Everything in a six-row planting unit hangs on one cross beam, which is itself held in the middle. This brief is for that beam.

Datum: the middle of the beam's axis.

- It is held over the middle 180 mm of its front face.
- Steel fittings are fixed to it along its whole length. The outermost need a seat out to 940 mm on both sides.
- Room: 1,080 mm to each side. Chain cases behind it come within 36 mm of the axis.
- Load on each half: 1.42 kN, acting 450 mm out and 150 mm behind the axis; double in jolts.
- An end may sag no more than 2 mm at rest, so that outer rows are planted as deep as inner ones.
- Wet mud, and hosing down.
- Volume: 300 a year.

The load hangs behind the beam, so it twists the beam as well as bending it. A closed tube resists both, while an open channel would twist. I take square tube, 60 x 60 x 5 mm in S235. It is sawn to length, welds readily and gives every fitting a flat face.

In jolts the bending moment at the middle is 2.84 kN × 0.45 m = 1.28 kN m. That gives 73 MPa, and the twist adds 14 MPa of shear, against a yield of 235 MPa. At rest the end sags about 1 mm.

Half the tube's depth is 30 mm, which leaves 6 mm to the chain cases. A 5 mm wall also takes weld beads anywhere along the beam without burning through.

The length is 1,880 mm, just enough to seat the outermost fittings at 940 mm. There are no holes in it: every fitting is welded on, so the section stays whole where the moment is greatest. It is powder coated after welding. The powder doesn't reach far inside, so a ribbed plug for 60 x 60 x 5 mm tube is then pressed into each end to keep the mud out.

CAD program (build123d, mm):

```python
"""Planting beam, along z from one end, with y up; the brief's datum, the middle of its axis, lies at z = 940."""

import math
from functools import cache
from build123d import *

CLEAR = {3: 3.4, 4: 4.5, 5: 5.5, 6: 6.6, 8: 9, 10: 11, 12: 13.5, 16: 17}  # ISO 273
TAPPING_PILOT = 3.8
SLEEVE = (14, 2.5)
SLEEVE_PLAY = 0.25
BEAM = (60, 60, 5)
BEAM_LENGTH = 1880
ADD = Mode.ADD
CUT = Mode.SUBTRACT
X, Y, Z = Vector(1, 0, 0), Vector(0, 1, 0), Vector(0, 0, 1)


def sin(angle):
    return math.sin(math.radians(angle))


def tan(angle):
    return math.tan(math.radians(angle))


def grid(xs, ys):
    return [(x, y) for x in xs for y in ys]


def outline(corners):
    """A face through corners (x, y) or (x, y, radius)."""
    edges, ends = [], []
    for before, here, after in zip(corners[-1:] + corners[:-1], corners, corners[1:] + corners[:1]):
        p = Vector(*here[:2])
        a, b = ((Vector(*q[:2]) - p).normalized() for q in (before, after))
        r, half = here[2] if len(here) > 2 else 0, a.get_angle(b) / 2
        ends.append((p + a * r / tan(half), p + b * r / tan(half)))
        if r:
            edges.append(Edge.make_three_point_arc(ends[-1][0], p + (a + b).normalized() * (r / sin(half) - r), ends[-1][1]))
    edges += [Edge.make_line(a[1], b[0]) for a, b in zip(ends, ends[1:] + ends[:1]) if (a[1] - b[0]).length > 1e-6]
    return upward(Face(Wire(edges)))


def upward(face):
    return face if face.normal_at().Z > 0 else -face


def oblong(x0, x1, y0, y1, r=0):
    return outline([(x0, y0, r), (x1, y0, r), (x1, y1, r), (x0, y1, r)])


def prism(face, z0, z1, mode=ADD, draft=0, on=Plane.XY):
    """Extrudes a sketch from z0 to z1 above a plane; with draft it narrows toward z1."""
    sketch = face if z1 > z0 else -face
    reach = Z * (z1 - z0)
    solid = Solid.extrude_taper(sketch, reach, draft) if draft else Solid.extrude(sketch, reach)
    if draft and solid.center().dot(reach) < 0:
        solid = solid.mirror(Plane.XY)
    solid = (on.location if isinstance(on, Plane) else on) * Pos(0, 0, z0) * solid
    if mode != Mode.PRIVATE:
        add(solid, mode=mode)
    return solid


def block(x0, x1, y0, y1, z0, z1, r=0, mode=ADD):
    return prism(oblong(x0, x1, y0, y1, r), z0, z1, mode)


def bosses(d, points, z0, z1, mode=ADD, draft=0, on=Plane.XY):
    """Round bosses, d across at z0."""
    end = d / 2 - abs(z1 - z0) * tan(draft)
    planes = [Plane((*p, z0), X, Z * (z1 - z0)) for p in points]
    solids = [Solid.make_cone(d / 2, end, abs(z1 - z0), p) if draft else Solid.make_cylinder(d / 2, abs(z1 - z0), p) for p in planes]
    add([(on.location if isinstance(on, Plane) else on) * s for s in solids], mode=mode)


def holes(d, points, z0, z1, on=Plane.XY):
    bosses(d, points, z0, z1, CUT, on=on)


def box_tube(size, length):
    """Rectangular tube (w, h, wall) along z."""
    w, h, wall = size
    block(-w / 2, w / 2, -h / 2, h / 2, 0, length, 1.5 * wall)
    block(wall - w / 2, w / 2 - wall, wall - h / 2, h / 2 - wall, 0, length, 0.5 * wall, CUT)


TOP_VIEW = Plane((0, 0, 0), Z, Y)  # on a tube's +y wall: along its length, and across it


def bearer(size, length, pilots=(), bolt=0, bolted=(), pilot=TAPPING_PILOT, sleeved=()):
    """A tube with holes for screws in its top wall, and holes for bolts or their sleeves right through."""
    with BuildPart() as p:
        box_tube(size, length)
        if pilots:
            holes(pilot, grid(pilots, [0]), 0, size[1], TOP_VIEW)
        if bolt:
            holes(CLEAR[bolt], grid(bolted, [0]), -size[1], size[1], TOP_VIEW)
        if sleeved:
            holes(SLEEVE[0] + SLEEVE_PLAY, grid(sleeved, [0]), -size[1], size[1], TOP_VIEW)
    return p.part


@cache
def make_planting_beam():
    return bearer(BEAM, BEAM_LENGTH)


result = make_planting_beam()
```
